Four of these carry a dredging robot on a crane's four-leg sling. One design has to suit two places.

- *Rear pair:* on the upright side of a steel box. Datum: that side and the top face of the box's rim. The rim stands out 4 mm and is 16 high. Its top is a sealing face and must stay clear of weld. The lid on it is flush with its edge and reaches 10.5 higher. The shackle's pin should lie 32 out and 21 below.
- *Front pair:* flat on an upright 8 mm plate, with the pin about 18 above the plate's edge.
- The shackle has a 13 mm pin and an 18 mm jaw.
- The robot and its silt weigh 460 kg. Assume two legs carry all of it at 45°: 2.25 kN up, with up to 1.8 kN inward and 1.5 fore and aft.
- Outdoors, wet, handled with bare hands.
- 160 a year.

Both places accept a flat plate: at the rear it stands out from the box, at the front it lies against the upright plate. So one laser-cut piece of 10 mm S355 does for all four, welded on. It fits the 18 mm jaw, and the 14 mm hole takes the 13 mm pin with 10 mm of steel round it.

The foot reaches 32 back from the hole. A notch of 4 × 12 in one corner fits under and against the projecting rim, and the eye's top ends 4 below the sealing face, which leaves room for the weld.

At the rear, the fore-and-aft pull bends the plate the weak way: 1.5 kN × 32 mm / 567 mm³ = 85 MPa. The upward pull adds 37. S355 leaves nearly a threefold margin. The blanks are tumbled to take the edge off for hands and paint.

The rear shackles can foul the lid. With the sling's legs at 45° they lean 39° inward, and their middle line passes 2 mm from the lid's upper edge, where a bow of 11 mm stock needs 5.5. The sling's end link goes round the bow just there, and one of 10 mm stock needs 15.5. So the legs must stand within 15° of upright. In plan the rear eyes lie 297 mm from the sling's middle, and 297 / sin 15° = 1150 mm, so legs of 1.2 m or more keep to that. The shackles then lean 12° inward and the lid's edge is 21 mm from their middle line, which leaves 5 mm free. The lid's designer is asked for a sign beside each rear eye, stencilled in white letters 15 mm high: "Sling legs 1.2 m or longer, within 15° of upright".

CAD program (FreeCAD, mm):

```python
"""Lifting eye."""

import FreeCAD as App
import Part
from FreeCAD import Vector

HEAVY = 10
WELD_EDGE = 4
LID_OVER = 4
RIM_T = 16
EYE_R = 17
EYE_HOLE = 14
EYE_REACH = 32


def make_lifting_eye():
    """The origin is the hole's centre. At the rear, the box's side is at X = -32 and the rim's top at Y = 21; at the front, +X points up.

    The foot is notched to lie against the box and its rim.
    The sling's legs must stand within 15 degrees of upright, or the rear shackles foul the lid.
    """
    z = -HEAVY / 2
    notch_x = LID_OVER - EYE_REACH
    notch_y = EYE_R - RIM_T + WELD_EDGE
    foot = Part.makePolygon([
        Vector(0, EYE_R, z),
        Vector(notch_x, EYE_R, z),
        Vector(notch_x, notch_y, z),
        Vector(-EYE_REACH, notch_y, z),
        Vector(-EYE_REACH, -EYE_R, z),
        Vector(0, -EYE_R, z),
    ])
    nose = Part.Arc(Vector(0, -EYE_R, z), Vector(EYE_R, 0, z), Vector(0, EYE_R, z)).toShape()
    eye = Part.Face(Part.Wire(foot.Edges + [nose])).extrude(Vector(0, 0, HEAVY))
    return eye.cut(Part.makeCylinder(EYE_HOLE / 2, HEAVY, Vector(0, 0, z)))


result = make_lifting_eye()
Part.show(result)
```
